Design the outer cover of a treadmill's left flank, between its rear end and its front corner. x runs left from the centre plane, y ahead from the rear end, z up from the floor.

The front corner piece starts at y 1,548, and the flank must run flush into it. Its outline is upright at x 440 down to z 133, then slopes in to x 399 at z 15.

The frame has a flange on top at z 175.5, with M4 threads at x 422, y 105, 455, 805, 1,155 and 1,505. The footboard's underside is at z 177, and its screws use the same threads. A lower flange has its underside at z 16.5, with M4 threads at x 348, y 400, 900 and 1,420. A floor pan ends at x 336.5.

The rear cover slopes from y 0, z 133 to y 115, z 15, and its foot ends at y 165. Shoes and wheelchairs will knock the flank. 20 a year.

The gap between frame and footboard is 1.5 mm, so the sheet is 1.5 mm DC01, laser cut, bent three times and coated.

Its upper lip lies in that gap. The footboard's five screws pass through it and clamp it, so the top edge needs no screws of its own and shows none. From there the sheet follows the corner's outline: down at x 440, in along the slope to x 399, and under the frame to x 337, where three screws hold it. The two lips and the crease along the flank stiffen it against knocks.

It is 1,547.5 long, which leaves a 0.5 seam at the corner. At the rear the sloping face is trimmed along the rear cover's line, and the lower lip starts at y 167, 2 clear of that cover's foot.

The model, in CadQuery:

```python
"""Left skirt. Here x runs right from the centre plane, so the skirt lies at negative x."""

import math

import cadquery as cq

CLEAR = {3: 3.4, 4: 4.5, 5: 5.5, 6: 6.6, 8: 9, 10: 11, 12: 13.5}  # ISO 273, medium
EDGE = 0.5  # seam at the front corner
HALF_W, INNER_X, PANEL_T, DECK_Z, SKIRT_Z = 440, 365, 4, 180, 15
WEB_X = INNER_X + PANEL_T
SIDE_D = 185
BAND = 47
RIDGE_X = 392
KNEE_Y = 1548
COVER_T = 1.5
FOOTBOARD_T = 3
FOOTBOARD_SCREW_X = 422
FOOTBOARD_SCREW_YS = [105 + 350 * k for k in range(5)]
UNDERCUT = 115
BAND_Z = DECK_Z - BAND
KEEL_X = HALF_W - (HALF_W - RIDGE_X) * (BAND_Z - SKIRT_Z) / (SIDE_D - BAND)
FRAME_T = 4
FRAME_TOP = DECK_Z - FOOTBOARD_T - COVER_T
SKIRT_SCREW_X = 348
SKIRT_SCREW_YS = (400, 900, 1420)
REAR_SCREW_Y = 145


def drill(d, depth, points, z):
    """Holes that enter at each point, downwards from z."""
    return cq.Workplane("XY", origin=(0, 0, z)).pushPoints(points).circle(d / 2).extrude(-depth)


def round_bends(body, corners, radius):
    """Rounds the long edges that run through corners of the section."""
    edges = [
        body.edges("|Y").edges(cq.selectors.NearestToPointSelector((x, (KNEE_Y - EDGE) / 2, z))).val()
        for x, z in corners
    ]
    return body.newObject(edges).fillet(radius)


FOOTBOARD_SCREWS = [(FOOTBOARD_SCREW_X, y) for y in FOOTBOARD_SCREW_YS]
SKIRT_SCREWS = [(SKIRT_SCREW_X, y) for y in SKIRT_SCREW_YS]


def make_right_skirt():
    t, slope = COVER_T, cq.Vector(KEEL_X - HALF_W, 0, SKIRT_Z - BAND_Z)
    lean = math.atan2(BAND_Z - SKIRT_Z, HALF_W - KEEL_X)
    toe_x, lip_x = SKIRT_SCREW_X - 11, WEB_X + 2 * FRAME_T
    outer = [(KEEL_X, SKIRT_Z), (HALF_W, BAND_Z), (HALF_W, FRAME_TOP + t)]
    inner = [
        (KEEL_X - t * math.tan(lean / 2), SKIRT_Z + t),
        (HALF_W - t, BAND_Z + t * math.tan((math.pi / 2 - lean) / 2)),
        (HALF_W - t, FRAME_TOP),
    ]
    section = [
        (toe_x, SKIRT_Z),
        *outer,
        (lip_x, FRAME_TOP + t),
        (lip_x, FRAME_TOP),
        *inner[::-1],
        (toe_x, SKIRT_Z + t),
    ]
    skirt = cq.Workplane("XZ").polyline(section).close().extrude(-(KNEE_Y - EDGE))
    skirt = round_bends(skirt, outer, 2 * t)
    skirt = round_bends(skirt, inner, t)

    flank = cq.Plane(origin=(HALF_W, 0, BAND_Z), xDir=slope, normal=slope.cross(cq.Vector(0, 1, 0)))
    length = slope.Length
    undercut = (
        cq.Workplane(flank)
        .polyline([(1, 0), (length, UNDERCUT), (length + 9, UNDERCUT), (length + 9, 0)])
        .close()
        .extrude(5, both=True)
    )
    rear_notch = (
        cq.Workplane(flank)
        .moveTo(length - 4, 0)
        .rect(44, REAR_SCREW_Y + 22, centered=False)
        .extrude(90, both=True)
    )
    return (
        skirt.cut(undercut)
        .cut(rear_notch)
        .cut(drill(CLEAR[4], t, FOOTBOARD_SCREWS, FRAME_TOP + t))
        .cut(drill(CLEAR[4], t, SKIRT_SCREWS, SKIRT_Z + t))
    )


result = make_right_skirt().mirror("YZ")
```
